- Joins drive housing, front wheel and panel post of a 24 g solar car. 200,000 a year, assembled by children without tools.
- Datum: rear axle centre; x rearward, y along the axle, z up. The car stands 7.6° nose down, its axle 15 mm above the floor.
- Housing: nose radius 10.3 mm about x 3, flats at z ±10.3 ending in ledges at x 10.8, with 2 × 4.2 mm windows behind them; front slot 11 × 2.6 mm. Must come off at about 15 N.
- Front wheel: 3.6 mm bore from y −1.4 to 4.9 at x −47.5; free-running, removable.
- Post hinge at x 5.2, z 15.8: eye 5.6 mm wide, bore 2.8 mm, web 1.4 mm at y 0.4. Its 1.9 mm mouth faces forward and 40° down when the post is upright; the post goes on lying 90° forward. Hold 2.5 mN m. Its heel reaches 3.45 mm below the hinge when upright.
- Starting lifts the nose. Catch it before the centre of mass, 16 mm above and 0.8 mm ahead of the axle, passes behind.

One ABS moulding does all three jobs, because its clips must flex.

- A 2 mm band, open to the rear, wraps the housing. Its jaws catch the ledges with 50° faces, so a pull frees them; hooks enter the windows and a tongue enters the slot.
- The band's top, at z 12.35, is the heel's stop.
- The arm is 3.8 mm thick and cranked sideways, so the wheel runs at y 0. Its raised pad is cored from behind to avoid a thick section.
- The wheel's stub is slit into two prongs 6.7 mm long. Each is D-shaped, its crown 0.65 mm from the neutral axis, and bends 0.35 mm, a strain of about 3 × 0.65 × 0.35 / 6.7² = 1.5 %.
- Two lugs carry flatted 2.6 mm pins, with a gap for the eye's web. Their pads are 5.3 mm apart and pinch the eye by 0.3 mm.
- A skid 19 mm behind the axle, 0.5 mm off the floor, stops the nose at 1.5°. The limit is atan(0.8 / 16) = 2.9°.

The model, in CadQuery:

```python
"""Frame."""

import math
import cadquery as cq

DRAFT = 1  # degrees, on walls
RIB_DRAFT = 0.6  # degrees, on ribs, bosses and pins
WALL = 1
LEAD_IN = 0.3
WHEEL_D = 30
FRONT_D, FRONT_T = 17.5, 2.8
FRONT_PLAY, FRONT_HUB_H = 0.2, 3.5  # on its stub; the hub on its far side
WHEELBASE = 47.5
PITCH = math.degrees(math.asin((WHEEL_D - FRONT_D) / 2 / WHEELBASE))  # nose down, on its three wheels
POD_HALF, POD_R, POD_FRONT, POD_REAR = 22, 10.3, -7.3, 18.5
NOSE_X = POD_FRONT + POD_R  # centre of the round front
POD_LAND = 0.1
LEDGE_X = 10.8
BAND_T, BAND_HALF, BAND_END, BAND_PLAY, BAND_EDGE = 2, 7.8, 12.6, 0.05, 0.5
BAND_TOP = POD_R + BAND_PLAY + BAND_T
FLARE_FROM, FLARE_TO, FLARE_ANGLE = -6.5, 5, 45  # the band widens between these, measured along its tangent at that angle
JAW_EDGE = 1.2
JAW_LIP, HOOK = 0.45, 0.8  # each jaw's lip lies behind the pod's ledge, and the hook in its middle drops into the window
CATCH_ANGLE = 50  # of both: a pull of about 15 N draws the frame off the pod
SKID_X, SKID_GAP, SKID_R, SKID_T = 19, 0.5, 1.2, 3  # the lower jaw's tail: behind the axle and over the floor as the car stands
SKID_ROOT_X = 4.5
SKID_TIP = cq.Vector(
    (cq.Location((0, 0, 0), (0, 0, 1), -PITCH) * cq.Location((SKID_X, SKID_GAP + SKID_R - WHEEL_D / 2, 0))).toTuple()[0]
)  # centre of its round end, in the frame's side view
ARM_HALF, ARM_ROOT_X, ARM_ROOT_H, ARM_BLEND = 1.9, -12, 5.4, 5
NECK_X, NECK_H, NECK_BLEND, EYE_R = -43, 2.5, 5, 3.5
CRANK_FROM, CRANK_TO, TIP_IN, TIP_OUT = -33.5, -39, -1.8, -3.5
CRANK_FAR = (-30.5, -40)  # the far side's bend is longer
CAP_D, CAP_H, CROWN_EDGE, ROOT_BLEND = 4.4, 1, 0.6, 0.3
PAD_ENDS, PAD_H, PAD_WALL = ((-29.8, 1.8), (-13.7, 3.4)), 1.8, 1.1  # raised pad on the arm: x and radius of each end
STUB_D, STUB_SLIT, STUB_HEAD_L, STUB_NOSE_D, STUB_RING_D = 3.4, 1.2, 1.4, 2.4, 5
STUB_BARB = 0.35
TONGUE_T, TONGUE_REACH = 2.3, -4.6
FOOT_X, FOOT_Z = 5.2, 15.8
LUG_R, LUG_GAP, LUG_T = 3.5, 6, 2
BARREL_D, BARREL_W = 5, 5.6
HINGE_D, HINGE_FLATS, HINGE_PLAY = 2.6, 1.8, 0.2  # two pins with flats, apart so that the lugs can spring
MOUTH_ANGLE = 40
WEB_T, WEB_Y = 1.4, 0.4  # a web between the pins closes the eye to a ring; it is off centre, so the post fits only with its heels to the rear
HINGE_PINCH, FRICTION_PAD_W = 0.3, 1.4  # the lugs' pads are drawn so much closer than the barrel is wide


def polar(radius, degrees):
    return radius * math.cos(math.radians(degrees)), radius * math.sin(math.radians(degrees))


def rib(x0, x1, y0, y1, crest, root):
    """A drafted rib that has these sizes at its crest and thickens toward its root; both are heights."""
    spread = 2 * (crest - root) * math.tan(math.radians(RIB_DRAFT))
    return (
        cq.Workplane("XY", origin=((x0 + x1) / 2, (y0 + y1) / 2, root))
        .rect(abs(x1 - x0) + spread, abs(y1 - y0) + spread)
        .extrude(crest - root, taper=RIB_DRAFT)
    )


def frame_outline():
    """Side view of the arm and of the band that is open to the rear."""
    inner = POD_R + BAND_PLAY
    slope = (ARM_ROOT_H - NECK_H) / (ARM_ROOT_X - NECK_X)
    heights = [(x, NECK_H + slope * (x - NECK_X)) for x in (-WHEELBASE, 0)]
    arm = [(x, -h) for x, h in heights] + heights[::-1]
    jaw = [(NOSE_X, inner), catch_face(-BAND_PLAY), catch_face(JAW_LIP), (POD_REAR, POD_R - JAW_LIP)]
    mouth = [(x, -z) for x, z in jaw] + jaw[::-1]
    return (
        cq.Sketch()
        .push([((NOSE_X + BAND_END) / 2, 0)])
        .rect(BAND_END - NOSE_X, 2 * BAND_TOP)
        .reset()
        .vertices(">X")
        .fillet(JAW_EDGE)
        .reset()
        .push([(NOSE_X, 0)])
        .circle(BAND_TOP)
        .reset()
        .polygon(arm + arm[:1])
        .push([(-WHEELBASE, 0)])
        .circle(EYE_R)
        .reset()
        .clean()
        .vertices(cq.selectors.BoxSelector((ARM_ROOT_X, -POD_R, -1), (POD_FRONT, POD_R, 1)))
        .fillet(ARM_BLEND)
        .reset()
        .vertices(cq.selectors.BoxSelector((-WHEELBASE + 1, -POD_R, -1), (NECK_X, POD_R, 1)))
        .fillet(NECK_BLEND)
        .reset()
        .push([(NOSE_X, 0)])
        .circle(inner, mode="s")
        .reset()
        .polygon(mouth + mouth[:1], mode="s")
        .clean()
    )


def catch_face(depth):
    """A point of the upper jaw's sloping catch, so far under the pod's ledge."""
    return LEDGE_X + BAND_PLAY + depth / math.tan(math.radians(CATCH_ANGLE)), POD_R - depth


def skid():
    """The lower jaw's tail, on the centre line. It catches the car when a start lifts the nose, and is the jaw's finger tab."""
    root, heel = cq.Vector(SKID_ROOT_X, BAND_EDGE - BAND_TOP), cq.Vector(BAND_END - BAND_EDGE, -POD_R - BAND_EDGE)
    touches = []
    for corner, side in ((root, 1), (heel, -1)):
        away = corner - SKID_TIP
        angle = math.atan2(away.y, away.x) + side * math.acos(SKID_R / away.Length)
        touches.append(SKID_TIP + cq.Vector(*polar(SKID_R, math.degrees(angle))))
    return (
        cq.Workplane("XZ")
        .moveTo(touches[1].x, touches[1].y)
        .lineTo(heel.x, heel.y)
        .lineTo(root.x, root.y)
        .lineTo(touches[0].x, touches[0].y)
        .tangentArcPoint((touches[1].x, touches[1].y), relative=False)
        .close()
        .extrude(SKID_T / 2, both=True, taper=DRAFT)
        .faces("<Y or >Y")
        .edges()
        .fillet(BAND_EDGE)
    )


def flare():
    """What is taken off the band's near side above the arm, so that it widens from the arm to the top."""
    along = cq.Vector(math.cos(math.radians(FLARE_ANGLE)), 0, math.sin(math.radians(FLARE_ANGLE)))
    middle = ((FLARE_FROM + FLARE_TO) / 2, -(ARM_HALF + BAND_HALF) / 2)
    return (
        cq.Workplane(cq.Plane((NOSE_X, 0, 0), along, along.cross(cq.Vector(0, 1, 0))))
        .moveTo(-WHEELBASE, -ARM_HALF)
        .lineTo(FLARE_FROM, -ARM_HALF)
        .tangentArcPoint(middle, relative=False)
        .tangentArcPoint((FLARE_TO, -BAND_HALF), relative=False)
        .lineTo(WHEELBASE, -BAND_HALF)
        .lineTo(WHEELBASE, -POD_HALF)
        .lineTo(-WHEELBASE, -POD_HALF)
        .close()
        .extrude(WHEELBASE, both=True)
    )


def pad_outline(inset, y=0):
    (x0, r0), (x1, r1) = PAD_ENDS
    angle = 90 + math.degrees(math.asin((r1 - r0) / (x1 - x0)))
    a, b = cq.Vector(x0, 0) + cq.Vector(*polar(r0 - inset, angle)), cq.Vector(x1, 0) + cq.Vector(*polar(r1 - inset, angle))
    return (
        cq.Workplane("XZ", origin=(0, y, 0))
        .moveTo(a.x, a.y)
        .lineTo(b.x, b.y)
        .threePointArc((x1 + r1 - inset, 0), (b.x, -b.y))
        .lineTo(a.x, -a.y)
        .threePointArc((x0 - r0 + inset, 0), (a.x, a.y))
        .close()
    )


def crank(near):
    """What is taken off one side of the arm's tip, which steps toward the near side."""
    start, end, out = (-ARM_HALF, TIP_OUT, -POD_HALF) if near else (ARM_HALF, TIP_IN, POD_HALF)
    first, last = (CRANK_FROM, CRANK_TO) if near else CRANK_FAR
    middle = ((first + last) / 2, (start + end) / 2)
    return (
        cq.Workplane("XY")
        .moveTo(ARM_ROOT_X - ARM_BLEND, start)
        .lineTo(first, start)
        .tangentArcPoint(middle, relative=False)
        .tangentArcPoint((last, end), relative=False)
        .lineTo(-2 * WHEELBASE, end)
        .lineTo(-2 * WHEELBASE, out)
        .lineTo(ARM_ROOT_X - ARM_BLEND, out)
        .close()
        .extrude(POD_R, both=True)
    )


def lug(gap_y, root_z):
    """One of a hinge's two lugs, standing from root_z up round the origin, on the far side."""
    return (
        rib(-LUG_R, LUG_R, gap_y, gap_y + LUG_T, LUG_R, root_z)
        .faces(">Z")
        .edges("|Y")
        .fillet(LUG_R - POD_LAND / 2)
        .faces("<Y or >Y")
        .edges()
        .filter(lambda e: e.Center().z > root_z + 0.01)
        .fillet(BAND_EDGE)
    )


def hinge_pins():
    """A fork's two pins. The post's eye slips over their flats only while the post lies forward along x, and locks as it is raised."""
    section = cq.Sketch().circle(HINGE_D / 2).rect(HINGE_FLATS, 2 * HINGE_D, angle=MOUTH_ANGLE, mode="i")
    web = cq.Workplane("XY", origin=(0, WEB_Y, 0)).box(BARREL_D, WEB_T + 2 * HINGE_PLAY, BARREL_D)
    return cq.Workplane("XZ").placeSketch(section).extrude((LUG_GAP + LUG_T) / 2, both=True).cut(web)


def hinge_fork(root_z):
    """Two springy lugs, each with a pin and, beyond it, a ramped pad that presses on the post's barrel."""
    crest, foot, top = (BARREL_W - HINGE_PINCH) / 2, HINGE_D / 2 - LEAD_IN / 6, LUG_R - BAND_EDGE - LEAD_IN
    pad = (
        cq.Workplane("XY")
        .polyline([(-FRICTION_PAD_W / 2, crest), (FRICTION_PAD_W / 2, crest), (foot, LUG_GAP / 2), (-foot, LUG_GAP / 2)])
        .close()
        .extrude(top)
    )
    ramp = (  # the barrel rides up this ramp on its way in
        cq.Workplane("YZ")
        .polyline([(crest, top - 2 * LEAD_IN), (LUG_GAP / 2, top), (crest, top)])
        .close()
        .extrude(foot, both=True)
    )
    return pad.cut(ramp).union(lug(LUG_GAP / 2, root_z)).mirror("XZ", union=True).union(hinge_pins())


def wheel_stub():
    """The front wheel's stub: a thrust ring, a slit journal and two barbs, which are the journal's round set outward."""
    radius, ring_y, head_y = STUB_D / 2, -FRONT_T / 2 - FRONT_PLAY, FRONT_T / 2 + FRONT_HUB_H + FRONT_PLAY
    barb = (
        cq.Workplane("XY")
        .polyline([(0, head_y), (radius, head_y), (radius, head_y + LEAD_IN), (STUB_NOSE_D / 2, head_y + STUB_HEAD_L), (0, head_y + STUB_HEAD_L)])
        .close()
        .revolve(360, (0, 0, 0), (0, 1, 0))
        .intersect(cq.Workplane("YZ").rect(FRONT_D, FRONT_D).extrude(STUB_D))
        .translate((FRONT_PLAY / 2 + STUB_BARB, 0, 0))
    )
    slit = (
        cq.Workplane("XY")
        .center(0, ring_y + FRONT_D / 2)
        .slot2D(FRONT_D, STUB_SLIT, 90)
        .extrude(STUB_D, both=True)
    )
    return (
        cq.Workplane("XY")
        .polyline([(0, TIP_IN), (STUB_RING_D / 2, TIP_IN), (STUB_RING_D / 2, ring_y), (radius, ring_y), (radius, head_y), (0, head_y)])
        .close()
        .revolve(360, (0, 0, 0), (0, 1, 0))
        .union(barb)
        .union(barb.mirror("YZ"))
        .cut(slit)
    )


def make_band():
    """The arm and the band, with their outer rims rounded."""
    root = ARM_ROOT_X - ARM_BLEND
    upper = cq.Workplane("XY").box(4 * WHEELBASE, 2 * POD_HALF, POD_HALF, centered=(True, True, False))
    behind_root = cq.Workplane("YZ", origin=(root, 0, 0)).rect(4 * WHEELBASE, 4 * WHEELBASE).extrude(2 * WHEELBASE)
    near_flare = flare().intersect(behind_root)
    band = (
        cq.Workplane("XZ")
        .placeSketch(frame_outline())
        .extrude(BAND_HALF + 1, both=True, taper=RIB_DRAFT)
        .intersect(upper)
        .cut(near_flare)
        .cut(near_flare.mirror("XZ"))
        .cut(crank(True))
        .cut(crank(False))
        .mirror("XY", union=True)
    )
    sides = band.faces().filter(lambda f: abs(f.normalAt().y) > 0.3)
    walls = band.faces().filter(lambda f: abs(f.normalAt().y) <= 0.3).edges().vals()
    rims = sides.edges().filter(lambda e: any(e.isSame(w) for w in walls))
    return rims.filter(lambda e: outside_band(e.positionAt(0.5))).fillet(BAND_EDGE)


def make_frame():
    pad = pad_outline(0).extrude(ARM_HALF + PAD_H, taper=DRAFT).faces("<Y").edges().fillet(CROWN_EDGE)
    cap = (
        cq.Workplane("XZ", origin=(-WHEELBASE, TIP_IN, 0))
        .circle(CAP_D / 2)
        .extrude(TIP_IN - TIP_OUT + CAP_H)
        .faces("<Y")
        .edges()
        .fillet(CROWN_EDGE)
    )
    frame = make_band().union(pad).union(cap)
    feet = [e for f in frame.faces("|Y").vals() if f.Center().y < 0 for wire in f.innerWires() for e in wire.Edges()]
    frame = frame.newObject(feet).fillet(ROOT_BLEND)
    core = pad_outline(PAD_WALL, ARM_HALF).extrude(2 * ARM_HALF + PAD_H - 1.5 * PAD_WALL, taper=DRAFT)
    frame = frame.cut(core)  # cored from the far side
    tongue = (
        cq.Workplane("XY", origin=(POD_FRONT - WALL, 0, 0))
        .box(TONGUE_REACH - POD_FRONT + WALL, 2 * ARM_HALF, TONGUE_T, centered=(False, True, True))
        .faces(">X")
        .edges()
        .chamfer(LEAD_IN)
    )
    tip = BAND_END - LEAD_IN / 3
    hook = (
        cq.Workplane("XZ")
        .polyline([catch_face(HOOK), (tip - 1.5 * LEAD_IN, POD_R - HOOK), (tip, POD_R - JAW_LIP), (tip, POD_R), (catch_face(JAW_LIP)[0], POD_R), catch_face(JAW_LIP)])
        .close()
        .extrude(ARM_HALF, both=True)
    )
    return (
        frame.union(tongue)
        .union(hook)
        .union(hook.mirror("XY"))
        .union(skid())
        .union(hinge_fork(BAND_TOP - BAND_T / 2 - FOOT_Z).translate((FOOT_X, 0, FOOT_Z)))
        .union(wheel_stub().translate((-WHEELBASE, 0, 0)))
    )


def outside_band(point):
    """Whether a point lies clear of the band's inner face."""
    return math.hypot(min(point.x - NOSE_X, 0), point.z) > POD_R + BAND_T / 10 or point.x > BAND_END - LEAD_IN


result = make_frame()
```
